Datum: output axis x = y = 0, tail toward −x, z from the servo's rear face; mm.
- Job: carries motor, gears and lower output bearing; spreads 5 W of motor heat.
- Covers: 65 × 30, x −52 to 13, meeting it at z 10.5 and 29. M2.5 through-screws at x −49.25 and 10.25, y ±12; M2 screws at (−23.5, −11.7), (−10.5, 11.7).
- Motor: Ø24.4 at (−37, 0), front z 34, pilot Ø6.4, two M3 17 apart, turned 20° from y.
- Bearing: Ø16, z 20–25. Output wheel Ø21.8 above.
- Gear pins: Ø2 at (−40.98, −6.53), (−31.92, −2.2); Ø3 at (−22.97, 4.2), (−13.61, −3.7). Gears start at z 37.2, 37.2, 34.8, 25.2.
- Potentiometer: pilot Ø12.9, ears at z 19, M2 at y ±10.3.
- Board: 26.7 wide, x −24.4 to 11.35, top z 12.7.
- Stall: 750 N from the last pin.
- Lasting red; 20,000 a year.

The part has to conduct heat, hold pins in line and stay red, so I mill it from 6061-T6 bar and anodise it. The bearing seat, motor pilot and all four pin holes are cut in one set-up, because their spacing sets the gear meshes.

The motor's front lies above the gear-side seam, so a 26.2 mm tower rises round it to z 37. That leaves 3 mm of metal over the motor for its countersunk screws, but only 0.85 mm round its 24.5 mm bore.

The 3 mm pins carry most, and are pressed into 2.97 mm holes 6 and 7.1 mm deep. The 2 mm pins stand over the motor. Their holes narrow to 1.6 mm at 2.3 mm depth, so a pin can't sink onto the can.

The third pin gets a pedestal to z 34.6, joined to the tower by a web with 3.2 mm cutter radii. A 1 mm ledge seats the board, and a 1 mm spigot locates the gear cover.

The part in CadQuery (millimetres):

```python
"""Middle case."""

import math
import cadquery as cq

CASE_L, CASE_W, CASE_H, CASE_R = 65, 30, 48, 2.5
NOSE = 13  # output axis to the near end
CASE_X = NOSE - CASE_L / 2  # middle of the case
REAR_SEAM = 10.5
GEAR_SEAM = 29
WALL = 1.5
SPIGOT_H, SPIGOT_PLAY = 1, 0.1  # locates each cover on the middle case
LEAD_IN = 0.3
PATTERN = 24  # between the two rows of M2.5 screws
CORNER_PITCH = 59.5
TAIL_X = CASE_X - CORNER_PITCH / 2
ROWS = (-PATTERN / 2, PATTERN / 2)
CORNERS = [(x, y) for x in (TAIL_X, TAIL_X + CORNER_PITCH) for y in ROWS]
COVER_SCREWS = [(-23.5, -11.7), (-10.5, 11.7)]  # one on each side
M2 = 2
M2_TAP = 1.6
M25_CLEAR = 2.9
M3_CLEAR = 3.2
SUNK_HEAD_D = 6.72
MODULE = (0.3, 0.3, 0.4, 0.5, 0.6)
PINION_TEETH = (12, 14, 12, 13, 12)
WHEEL_TEETH = (39, 53, 43, 36, 35)
CENTRES = [m * (p + w) / 2 for m, p, w in zip(MODULE, PINION_TEETH, WHEEL_TEETH)]
PINIONS = {1: (2, 5.3, 4.5, 4.43, 3.4, 0.3), 2: (2, 5.4, 5.2, 5.13, 3.9, 0.2), 3: (3, 4.9, 7, 6.1, 4.6, 2.6), 4: (3, 9.6, 7.8, 6.7, 5.5, 3.1)}
BEARING_FIT = 0.01
PIN_HOLE, PIN_PILOT = {2: 2, 3: 2.97}, M2_TAP  # the large pins are pressed; the small ones stand on a step in their holes, and the cover shuts them in
PINS = {1: (12, 34.7), 2: (12, 34.7), 3: (20, 27.7), 4: (26, 19.5)}  # length and foot of each gear pin
MOTOR_AT, MOTOR_TURN = cq.Vector(-37, 0), 20  # turned so that its screws lie between the gear pins


def stepped(start, distance, y):
    """The point at that distance from start, toward the tail, that lies at y."""
    return cq.Vector(start.x - math.sqrt(distance**2 - (y - start.y) ** 2), y)


def toward(start, target, distance):
    """The point at that distance from start on the line to target."""
    return start + (target - start).normalized() * distance


def apex(a, reach_a, b, reach_b):
    """The point at the two distances from a and b, to the right of the line from a to b."""
    span = (b - a).Length
    along = (reach_a**2 + span**2 - reach_b**2) / (2 * span)
    aside = math.sqrt(reach_a**2 - along**2)
    ahead = (b - a).normalized()
    return a + ahead * along + cq.Vector(ahead.y, -ahead.x) * aside


AXES = {0: MOTOR_AT, 5: cq.Vector(0, 0)}
AXES[4] = stepped(AXES[5], CENTRES[4], -3.7)
AXES[3] = stepped(AXES[4], CENTRES[3], 4.2)
AXES[2] = stepped(AXES[3], CENTRES[2], -2.2)
AXES[1] = apex(AXES[0], CENTRES[0], AXES[2], CENTRES[1])
BAY_L, BAY_W, BAY_R, LEDGE = CASE_L - 2 * WALL, CASE_W - 2 * WALL, 10.5, 1
LEDGE_Z, POT_Z, DEEP_Z, DEEP_END = 12.7, 19, 27.5, -22.5
LOBE_AT, LOBE_R = (-23.3, 5.3), 7.2  # the deep bay reaches on under the third pin
WELL_Z, WELL_D, PINION_WELL_D = 25, 22.6, 10
TOWER_D, TOWER_Z, MOTOR_Z, MOTOR_BORE = 26.2, 37, 34, 24.5
PEDESTAL_D, PEDESTAL_Z, PINION_RECESS_D, MILL_R = 6.4, 34.6, 8.6, 3.2
SPIGOT_TAIL_R, SPIGOT_END = 11.5, -1
POT_HOLE, POT_SCREW_Y, POT_THREAD_L, POT_DRILL_L = 13, 10.3, 3.7, 4.5
COVER_THREAD_L, COVER_DRILL_L = 4.2, 5
POT_SCREWS = [(0, y) for y in (-POT_SCREW_Y, POT_SCREW_Y)]
MOTOR_BOSS_D = 6.4
MOTOR_SCREW_Y = 8.5
MOTOR_SCREWS = [
    (MOTOR_AT.x - y * math.sin(math.radians(MOTOR_TURN)), MOTOR_AT.y + y * math.cos(math.radians(MOTOR_TURN)))
    for y in (-MOTOR_SCREW_Y, MOTOR_SCREW_Y)
]
MOTOR_BOSS_HOLE = MOTOR_BOSS_D + 0.1
BEARING = (8, 16, 5, 10.6)


def level(z):
    return cq.Workplane("XY", origin=(0, 0, z))


def case_block(bottom, top, inset=0, radius=CASE_R):
    return (
        level(bottom)
        .center(CASE_X, 0)
        .rect(CASE_L - 2 * inset, CASE_W - 2 * inset)
        .extrude(top - bottom)
        .edges("|Z")
        .fillet(radius)
    )


def bay(top, inset=0):
    return case_block(0, top, WALL + inset, BAY_R - inset)


def deep_bay():
    start = CASE_X - BAY_L / 2
    lobe = (
        level(0)
        .center((MOTOR_AT.x + LOBE_AT[0]) / 2, LOBE_AT[1])
        .slot2D(LOBE_AT[0] - MOTOR_AT.x + 2 * LOBE_R, 2 * LOBE_R)
        .extrude(DEEP_Z)
    )
    return (
        level(0)
        .center((start + DEEP_END) / 2, 0)
        .rect(DEEP_END - start, BAY_W)
        .extrude(DEEP_Z)
        .edges("|Z")
        .fillet(BAY_R)
        .union(lobe)
    )


def spigot():
    start = CASE_X - BAY_L / 2 + SPIGOT_PLAY
    # for the gear cover's pillars
    notches = (
        level(GEAR_SEAM)
        .pushPoints([(x, y + math.copysign(MILL_R, y)) for x, y in COVER_SCREWS])
        .slot2D(4 * MILL_R, 2 * MILL_R, 90)
        .extrude(SPIGOT_H)
    )
    return (
        level(GEAR_SEAM)
        .center((start + SPIGOT_END) / 2, 0)
        .rect(SPIGOT_END - start, BAY_W - 2 * SPIGOT_PLAY)
        .extrude(SPIGOT_H)
        .edges("|Z and <X")
        .fillet(SPIGOT_TAIL_R)
        .cut(notches)
    )


def pedestal():
    """The motor tower and the pedestal of the third pin, with the web that the cutter leaves between them."""
    a, b, reach = AXES[0], AXES[3], (TOWER_D / 2 + MILL_R, PEDESTAL_D / 2 + MILL_R)
    right, left = apex(a, reach[0], b, reach[1]), apex(b, reach[1], a, reach[0])
    right_a, right_b = toward(right, a, MILL_R), toward(right, b, MILL_R)
    left_a, left_b = toward(left, a, MILL_R), toward(left, b, MILL_R)
    return (
        level(GEAR_SEAM)
        .moveTo(right_a.x, right_a.y)
        .threePointArc(toward(right, (right_a + right_b) * 0.5, MILL_R), right_b)
        .threePointArc(toward(b, a, -PEDESTAL_D / 2), left_b)
        .threePointArc(toward(left, (left_a + left_b) * 0.5, MILL_R), left_a)
        .threePointArc(toward(a, b, -TOWER_D / 2), right_a)
        .close()
        .extrude(PEDESTAL_Z - GEAR_SEAM)
    )


def cylinder(at, diameter, bottom, top):
    return level(bottom).pushPoints([at]).circle(diameter / 2).extrude(top - bottom)


case = case_block(REAR_SEAM, GEAR_SEAM)

# gear side: spigot, pedestal, motor tower and the well of the output gear
case = (
    case.union(spigot())
    .union(pedestal())
    .union(cylinder(MOTOR_AT, TOWER_D, PEDESTAL_Z, TOWER_Z))
    .cut(cylinder(AXES[3], PINION_RECESS_D, PEDESTAL_Z, TOWER_Z))
    .cut(cylinder(AXES[5], WELL_D, WELL_Z, WELL_Z + CASE_H))
    .cut(cylinder(AXES[4], PINION_WELL_D, WELL_Z, WELL_Z + CASE_H))
)

# rear side: the board's rebate, the bay and the motor's bore
case = (
    case.cut(bay(LEDGE_Z))
    .cut(bay(POT_Z, LEDGE))
    .cut(deep_bay())
    .cut(cylinder(MOTOR_AT, MOTOR_BORE, 0, MOTOR_Z))
    .copyWorkplane(level(TOWER_Z))
    .pushPoints([MOTOR_AT])
    .hole(MOTOR_BOSS_HOLE)
    .copyWorkplane(level(TOWER_Z))
    .pushPoints(MOTOR_SCREWS)
    .cskHole(M3_CLEAR, SUNK_HEAD_D, 90, TOWER_Z - MOTOR_Z)
)

# seats of the lower bearing and the gear pins
lead_in = cq.Solid.makeCone(
    BEARING[1] / 2 - LEAD_IN, BEARING[1] / 2 + LEAD_IN, 2 * LEAD_IN, cq.Vector(0, 0, WELL_Z - 2 * LEAD_IN)
)
case = (
    case.copyWorkplane(level(WELL_Z))
    .pushPoints([(0, 0)])
    .cboreHole(POT_HOLE, BEARING[1] - BEARING_FIT, BEARING[2])
    .cut(cq.Workplane(obj=lead_in))
    .copyWorkplane(level(TOWER_Z))
    .pushPoints([AXES[1], AXES[2]])
    .cboreHole(PIN_PILOT, PIN_HOLE[PINIONS[1][0]], TOWER_Z - PINS[1][1], TOWER_Z - MOTOR_Z)
    .copyWorkplane(level(TOWER_Z))
    .pushPoints([AXES[3], AXES[4]])
    .hole(PIN_HOLE[PINIONS[4][0]])
)

# screw holes
case = (
    case.copyWorkplane(level(TOWER_Z))
    .pushPoints(CORNERS)
    .hole(M25_CLEAR)
    .copyWorkplane(level(GEAR_SEAM))
    .pushPoints(COVER_SCREWS)
    .cboreHole(M2_TAP, M2, COVER_THREAD_L, COVER_DRILL_L)
    .copyWorkplane(cq.Workplane(cq.Plane((0, 0, POT_Z), (1, 0, 0), (0, 0, -1))))
    .pushPoints(POT_SCREWS)
    .cboreHole(M2_TAP, M2, POT_THREAD_L, POT_DRILL_L)
)

result = case
```
